- Bottom plate of the welded steel stand under an arc welding robot. It spreads the load into a concrete floor.
- Datum: centre of the plate.
- Above it, welded on: a 220 mm square tube with an 8 mm wall and 16 mm corner radii, centred, and four upright 10 mm ribs on the centre lines, reaching 195 mm from the centre.
- Floor anchors: four M16 studs on a 350 mm square.
- The stand's top plate has four 8 mm holes on a 110 mm square for a milling fixture. This plate goes on the same fixture.
- Floor patch: 500 mm square at most.
- Load: 3,500 N m of overturning moment in any direction, at an emergency stop.
- Indoors, painted with the stand. 1,000 a year.

The plate must stay flat while one corner anchor holds the robot down. Across the diagonal, 3,500 N m over 495 mm pulls 7.1 kN on that anchor. Its lever to the tube's corner is 99 mm, and the plate is 296 mm wide there, so 20 mm of thickness gives about 35 MPa. A 10 mm plate would also survive, at about 140 MPa, but would flex eight times as much under a robot that has to repeat its path.

S235 welds readily to the tube, and a laser cuts the outline. The plate is 420 mm square, which leaves 35 mm from each anchor's centre to the edge and stays inside the patch. The anchor holes are 20 mm, so the M16 studs may stand 2 mm off in the concrete. The four 8 mm fixture holes lie inside the tube, out of sight after welding. There is also an 80 mm hole in the middle. The corners are rounded to 12 mm.

The part in FreeCAD (millimetres):

```python
"""Sole plate."""

import FreeCAD as App
import Part
from FreeCAD import Vector


def grid(w, h):
    """Four holes on a rectangle."""
    return [Vector(i * w / 2, j * h / 2, 0) for i, j in ((1, 1), (-1, 1), (-1, -1), (1, -1))]


SOLE, SOLE_T, ANCHOR_SPAN = 420, 20, 350
TOP_LAND = 140  # the stand's top plate: faced after welding, but for a land in its middle
ANCHORS = grid(ANCHOR_SPAN, ANCHOR_SPAN)
SOLE_HOLES = grid(TOP_LAND - 30, TOP_LAND - 30)  # inside the column: both plates go on one milling fixture

plate = Part.makeBox(SOLE, SOLE, SOLE_T, Vector(-SOLE / 2, -SOLE / 2, 0))
corners = [e for e in plate.Edges if e.BoundBox.ZLength > SOLE_T / 2]
plate = plate.makeFillet(12, corners)

holes = [Part.makeCylinder(20 / 2, SOLE_T, p) for p in ANCHORS]
holes.append(Part.makeCylinder(80 / 2, SOLE_T))
holes += [Part.makeCylinder(8 / 2, SOLE_T, p) for p in SOLE_HOLES]

result = plate.cut(holes)
Part.show(result)
```
